- Insulates a live 220 V heating element from the earthed aluminium plate above it, and lets the heat through.
- Datum: centre of the round hot plate, x to the right, y to the rear, in mm.
- Element: 110 across, with 17.4 openings round the studs; it can turn a little about its cut-out, which shifts the openings by up to 1.5.
- Studs: four at (±28, ±28), each in a brass spacer 8 across, and a bare M3 stud at (14, 48). All are earthed.
- A thermal cut-out, 8 across, stands 0.5 above the element at (0, -36) and must touch the aluminium.
- The plate's skirt is 122.4 across inside.
- Keep 3 mm along the surface between the element and the studs, spacers and skirt.
- Up to 300 °C, clamped flat. 4,000 a year.

At 300 °C and mains voltage, mica sheet is the plain choice: it insulates, stays flat and cuts on a steel-rule die. The cut-out stands 0.5 mm proud of the element and must touch the aluminium, so the sheet is 0.5 mm thick.

The disc is 121 mm across, which drops into the 122.4 mm skirt. If the element's edge shifts by 1.5 mm as well, it lies 56.5 mm from the centre and the mica still reaches 4 mm further.

The five stud holes are 8.4 mm, which is a loose fit on the four 8 mm spacers. The element's opening comes no nearer to a stud's axis than 8.7 - 1.5 = 7.2 mm, and a spacer's face is at 4 mm, so a little over 3 mm remains between them. A sixth 8.4 mm hole lets the cut-out through. It also bares the element in a 0.2 mm ring round the cut-out, only 0.5 mm from the earthed aluminium. Live winding there would fall 2.5 mm short of the 3 mm wanted, and no sheet that lets the cut-out through can cover it. So the element's designer is asked to keep all live winding at least 7.5 mm from the cut-out's axis: the hole's edge lies at most 4.2 + 0.2 = 4.4 mm from that axis, which leaves 3.1 mm along the mica. The narrowest web to the rim is about 6 mm, so the sheet survives the die and handling.

The model, in FreeCAD:

```python
"""Upper mica."""

import FreeCAD as App
import Part
from FreeCAD import Vector

PACK_D = 121
MICA_T = 0.5
PACK_SPACER_D = 8
PACK_STUDS = [(x, y) for x in (-28, 28) for y in (28, -28)]
PLATE_EARTH = (14, 48)
MICA_HOLE = PACK_SPACER_D + 0.4
BLOCK_Y = -36


def disc(thickness, stud_hole):
    """A layer of the heater pack, pierced for the plate top's studs."""
    layer = Part.makeCylinder(PACK_D / 2, thickness)
    holes = [
        Part.makeCylinder(stud_hole / 2, thickness + 2, Vector(x, y, -1))
        for x, y in PACK_STUDS + [PLATE_EARTH]
    ]
    return layer.cut(holes)


part = disc(MICA_T, MICA_HOLE)
part = part.cut(Part.makeCylinder(MICA_HOLE / 2, MICA_T + 2, Vector(0, BLOCK_Y, -1)))

result = part
Part.show(result)
```
